Two cables leave the side of a motor under this part, which covers the outlet and grips them against a saddle. Its seat is z = 0 and its cable end x = 0; the openings that it covers reach back to x = 28.5, within y = ±10. A 7 mm cable lies at y = 4.4 with its centre 4.2 mm up, a 7.5 mm one at y = -4.4, 4.4 mm up, and a rubber seal 19 mm wide needs a 3 mm space from x = 2 to 5. M3 x 10 screws with 5.6 mm heads enter aluminium at x = 6 and 22, y = ±14, where threads are at least 4.1 mm deep. Each cable must stand a 100 N pull and already has its plug on; the motor works in dust, nothing may rise over 22 mm, and the mould can have no side slides (20,000 a year).

Because the plugs are already on, the cables can't be threaded through, so both openings are arches that are open at the seat. The same shape lets the part leave a two-plate mould without slides. PA6-GF30 gives it the stiffness to clamp.

The front wall and a rib from x = 5 to 6.8 each press 0.7 mm into both jackets. Two bites on each cable should hold about 150 N, to be proved by a pull test. The outer edge of each arch is flared, which eases the jacket where it leaves. The rubber seal sits between wall and rib.

The block is 31 mm long, 37 mm wide and 14.5 mm high, with sloping ends and 2 mm walls, which thin to 1.2 mm between the room inside and the screw recesses. Screw heads rest 5.7 mm above the seat, so 10 mm screws reach 4.3 mm into the aluminium. Their recesses are open to the sides. Small cores keep the thick front corners from sinking.

CAD program (CadQuery, mm):

```python
"""Cable block."""

import cadquery as cq
from math import radians, sqrt, tan

DRAFT = 1  # degrees, on walls, bosses, holes and arches
SEAT_CORNER = 0.4
M3_CLEAR = 3.4
BLOCK_L = 31
BLOCK_H = 14.5
BLOCK_BASE = 6.5
BLOCK_BROW = 9
BLOCK_TOP_X = 4
BLOCK_TOP_L = 20
BLOCK_SCREWS, BLOCK_RECESS = (6, 22), 6.2
BLOCK_W = 37
BLOCK_SCREW_Y = 14
BLOCK_WALL = 2
BLOCK_R = 1.5
BLOCK_HEAD_SEAT = 5.7
BLOCK_BOSS, BLOCK_RIB_X, BLOCK_RIB_T = 4.4, 5, 1.8
BLOCK_CORE_X, BLOCK_CORE_YS, BLOCK_CORE_D, BLOCK_CORE_L = 2.4, (12, 16.2), 1.8, 4.5  # cores in the front corners
CLAMP_BITE = 0.7
CLAMP_MOUTH = 0.5
CABLE_PLAY = 0.3
GROMMET_W = 19
POWER_D = 7
SIGNAL_D = 7.5
POWER_H, SIGNAL_H = 4.2, 4.4  # cable centres above the seat, which keep the jackets clear of the motor's side
CABLE_Y = 4.4


def slope(height, angle):
    return height * tan(radians(angle))


BLOCK_HOLES = [(x, side * BLOCK_SCREW_Y) for x in BLOCK_SCREWS for side in (-1, 1)]


def cone(d, length, angle, start=(0, 0, 0), way=(0, 0, 1)):
    """A round core or boss: d at start, narrowing by the angle toward its end."""
    return cq.Workplane(obj=cq.Solid.makeCone(d / 2, d / 2 - slope(length, angle), length, cq.Vector(*start), cq.Vector(*way)))


BLOCK_CABLES = [(CABLE_Y, POWER_H, POWER_D), (-CABLE_Y, SIGNAL_H, SIGNAL_D)]


def block_body(wall=0):
    """The block's outer shape, or with a wall the room inside it."""
    def line(a, b):
        run, rise = b[0] - a[0], b[1] - a[1]
        length = sqrt(run**2 + rise**2)
        return rise / length, -run / length, (rise * a[0] - run * a[1]) / length + wall

    def inset(points):
        lines = [(0, 1, 0), *[line(a, b) for a, b in zip(points, points[1:])], (0, 1, 0)]
        return [((c * e - b * f) / (a * e - b * d), (a * f - c * d) / (a * e - b * d)) for (a, b, c), (d, e, f) in zip(lines, lines[1:])]
    half, lean = BLOCK_W / 2, slope(BLOCK_BASE, DRAFT)
    top = half - (BLOCK_H - BLOCK_BASE)
    side = [(0, 0), (slope(BLOCK_BROW, DRAFT), BLOCK_BROW), (BLOCK_TOP_X, BLOCK_H), (BLOCK_TOP_X + BLOCK_TOP_L, BLOCK_H), (BLOCK_L - lean, BLOCK_BASE), (BLOCK_L, 0)]
    end = [(-half, 0), (lean - half, BLOCK_BASE), (-top, BLOCK_H), (top, BLOCK_H), (half - lean, BLOCK_BASE), (half, 0)]
    return (
        cq.Workplane("XZ").polyline(inset(side)).close().extrude(half, both=True)
        .intersect(cq.Workplane("YZ").polyline(inset(end)).close().extrude(BLOCK_L, both=True))
    )


def screw_bay(x, y, radius, start, end, flare):
    """A bay round a block screw that is open to the side: radius at start, wider by flare at end."""
    way = 1 if y > 0 else -1
    return (
        cq.Workplane("XY", origin=(x, y + way * BLOCK_W / 4, start))
        .slot2D(BLOCK_W / 2 + 2 * radius, 2 * radius, 90)
        .workplane(offset=end - start)
        .slot2D(BLOCK_W / 2 + 2 * (radius + flare), 2 * (radius + flare), 90)
        .loft(ruled=True)
    )


CLAMP_END = BLOCK_RIB_X + BLOCK_RIB_T


def bell_mouth(y, height, d):
    """Eases the clamp's outer edge, where the jacket leaves it."""
    return cone(d - 2 * (CLAMP_BITE - CLAMP_MOUTH), 2 * CLAMP_MOUTH, 45, (0, y, height), (1, 0, 0))


def cable_arch(y, height, d):
    """The notch for a cable in the block's front wall and rib. Its crown is lower than the jacket."""
    r, centre = (d + CABLE_PLAY) / 2, height - CLAMP_BITE - CABLE_PLAY / 2
    return (
        cq.Workplane("YZ", origin=(-1, 0, 0))
        .moveTo(y - r, centre)
        .threePointArc((y, centre + r), (y + r, centre))
        .lineTo(y + r + slope(centre, DRAFT), 0)
        .lineTo(y - r - slope(centre, DRAFT), 0)
        .close()
        .extrude(CLAMP_END + 1.5)
        .union(bell_mouth(y, height, d))
    )


def block_core():
    """The room under the block, between its screw bosses and the rib behind the grommet."""
    core = block_body(BLOCK_WALL)
    for x, y in BLOCK_HOLES:
        core = core.cut(screw_bay(x, y, BLOCK_BOSS - slope(BLOCK_H, DRAFT), 0, BLOCK_H, slope(BLOCK_H, DRAFT)))
    lean = slope(BLOCK_H, DRAFT / 2)
    core = core.cut(
        cq.Workplane("XZ")
        .polyline([(BLOCK_RIB_X + lean, 0), (BLOCK_RIB_X + BLOCK_RIB_T - lean, 0), (BLOCK_RIB_X + BLOCK_RIB_T, BLOCK_H), (BLOCK_RIB_X, BLOCK_H)])
        .close()
        .extrude(BLOCK_W, both=True)
    )
    for side in (-1, 1):
        core = core.cut(
            cq.Workplane("YZ")
            .polyline([(side * (GROMMET_W / 2 + 0.3), 0), (side * GROMMET_W / 2, BLOCK_H), (side * BLOCK_W, BLOCK_H), (side * BLOCK_W, 0)])
            .close()
            .extrude(BLOCK_RIB_X + BLOCK_RIB_T / 2)
        )
    return core


def block_pins():
    """The holes for the block's screws, and the cores that keep its front corners from sinking."""
    screw = cone(M3_CLEAR + 2 * slope(BLOCK_HEAD_SEAT, DRAFT), BLOCK_HEAD_SEAT, DRAFT)
    corner = cone(BLOCK_CORE_D, BLOCK_CORE_L, DRAFT).faces(">Z").edges().fillet(SEAT_CORNER)
    return [screw.translate((x, y, 0)) for x, y in BLOCK_HOLES] + [corner.translate((BLOCK_CORE_X, side * y, 0)) for y in BLOCK_CORE_YS for side in (-1, 1)]


part = (
    block_body()
    .edges()
    .filter(lambda e: e.BoundingBox().zmin < 0.1 < e.BoundingBox().zmax)
    .fillet(BLOCK_R / 3)
    .cut(block_core())
)
for cable in BLOCK_CABLES:
    part = part.cut(cable_arch(*cable))
for x, y in BLOCK_HOLES:
    part = part.cut(screw_bay(x, y, BLOCK_RECESS / 2, BLOCK_BASE, BLOCK_H, slope(BLOCK_H - BLOCK_BASE, DRAFT)))
part = part.cut(
    cq.Workplane("XY", origin=(0, 0, BLOCK_HEAD_SEAT))
    .pushPoints(BLOCK_HOLES)
    .circle(BLOCK_RECESS / 2 - 0.1)
    .extrude(BLOCK_BASE - BLOCK_HEAD_SEAT)
)
for pin in block_pins():
    part = part.cut(pin)

result = part
```
